The last curved tube before a horn's bell widens from 15 to 72 mm outside, and this piece is its front. It meets a back shell with 0.5 mm edges in the plane of the centre line. Taking the narrow end as datum, the air starts downward and 34 degrees to the right. It must pass round beneath the keys and finish 195 mm to the left and 89 mm up, heading upward and 25 degrees to the right. The case allows 40 mm to the right, 300 mm to the left and 270 mm down. A turned ring enters the wide end by 5 mm, and a 30 N side load acts on the bell rim, about 180 mm beyond the last brace. Tapered tube can't be drawn here. Yearly need: 1,000.

Because the centre line is flat, the tube can be split along it, and this front half is pressed from a laser-cut C260 blank. It is then brazed to the back shell along both seams.

The route is about 743 mm of broad arcs, none under 115 mm in radius. The last 112 mm are straight, which gives the ring a true seat.

The diameter grows slowly at first and fast toward the bell: about 22 mm at half length, 35 mm at four fifths and 72 mm at the end. That keeps the tube slim where it passes round the keys.

A 0.5 mm wall matches the back shell and is strong enough. At the last brace the tube is about 55 mm across, so 30 N at 180 mm gives roughly 5 MPa in the closed tube. Both ends stop 0.15 mm short for the joints.

CAD program (FreeCAD, mm):

```python
"""Bell tail front.

x is to the right, y up and z to the front. The origin lies inside the curve; the narrow end, the brief's datum, is at JOINT."""

import FreeCAD as App
import Part
from FreeCAD import Vector
from math import tan

Z = Vector(0, 0, 1)
WALL = 0.5
BUTT_GAP = 0.15
JOINT, JOINT_WAY = Vector(129, 123, 0), Vector(2, -3, 0)
TAIL = [tuple(JOINT), (*(JOINT + JOINT_WAY * 14), 120), (145, -49, 0, 0), (19, -135, 0, 0), (-100, -83, 0, 0), (-145, 46, 0, 0), (-66, 212, 0)]
TAIL_SIZE = (15, 14, 43)
TAPER_POWER, TAPER_STEPS = 7, 8


def bends(rows):
    """Each bend of a centre line: where it starts and ends."""
    points = [Vector(*row[:3]) for row in rows]
    at = points[0]
    for row, before, corner, after in zip(rows[1:], points, points[1:], points[2:]):
        way_in, way_out = (corner - before).normalize(), (after - corner).normalize()
        reach = row[3] * tan(way_in.getAngle(way_out) / 2) or (corner - at).Length
        at = corner + way_out * reach
        yield corner - way_in * reach, at


def tangent_arc(start, way, end):
    """An arc that leaves start along way and runs to end."""
    chord = end - start
    chord_way = (end - start).normalize()
    middle_way = (way + chord_way).normalize()
    middle = start + middle_way * (chord.Length / 2 / middle_way.dot(chord_way))
    return Part.Arc(start, middle, end).toShape()


def course(rows):
    """A centre line of straights and arcs."""
    at = Vector(*rows[0])
    edges = []
    for start, end in bends(rows):
        if (start - at).Length > 1e-4:
            edges.append(Part.LineSegment(at, start).toShape())
            at = start
        way = edges[-1].tangentAt(edges[-1].LastParameter)
        edges.append(tangent_arc(at, way, end))
        at = end
    edges.append(Part.LineSegment(at, Vector(*rows[-1][:3])).toShape())
    return Part.Wire(edges)


def inset(end, neighbour, gap):
    """The end of a centre line, drawn back towards its neighbour."""
    end, neighbour = Vector(*end[:3]), Vector(*neighbour[:3])
    return tuple(end + (neighbour - end).normalize() * gap)


def across(line, t):
    """The plane across a flat centre line, its y pointing to the front."""
    edges = list(line.Edges)
    distance = line.Length * t
    while len(edges) > 1 and distance > edges[0].Length:
        distance -= edges.pop(0).Length
    edge = edges[0]
    start, end = edge.ParameterRange
    u = start + (end - start) * min(distance / edge.Length, 1)
    way = edge.tangentAt(u)
    return App.Placement(edge.valueAt(u), App.Rotation(Z.cross(way), Z, way, "ZXY"))


def diameter(size, t):
    return size[0] + size[1] * t + size[2] * t ** TAPER_POWER


def half_ring(plane, r):
    inner = r - WALL

    def at(x, y):
        return plane.multVec(Vector(x, y, 0))

    return Part.Wire([
        Part.Arc(at(r, 0), at(0, r), at(-r, 0)).toShape(),
        Part.LineSegment(at(-r, 0), at(-inner, 0)).toShape(),
        Part.Arc(at(-inner, 0), at(0, inner), at(inner, 0)).toShape(),
        Part.LineSegment(at(inner, 0), at(r, 0)).toShape(),
    ])


first = inset(TAIL[0], TAIL[1], BUTT_GAP)
last = inset(TAIL[-1], TAIL[-2], BUTT_GAP)
line = course([first, *TAIL[1:-1], last])
sections = [
    half_ring(across(line, k / TAPER_STEPS), diameter(TAIL_SIZE, k / TAPER_STEPS) / 2)
    for k in range(TAPER_STEPS + 1)
]

result = line.makePipeShell(sections, True, False).removeSplitter()
Part.show(result)
```
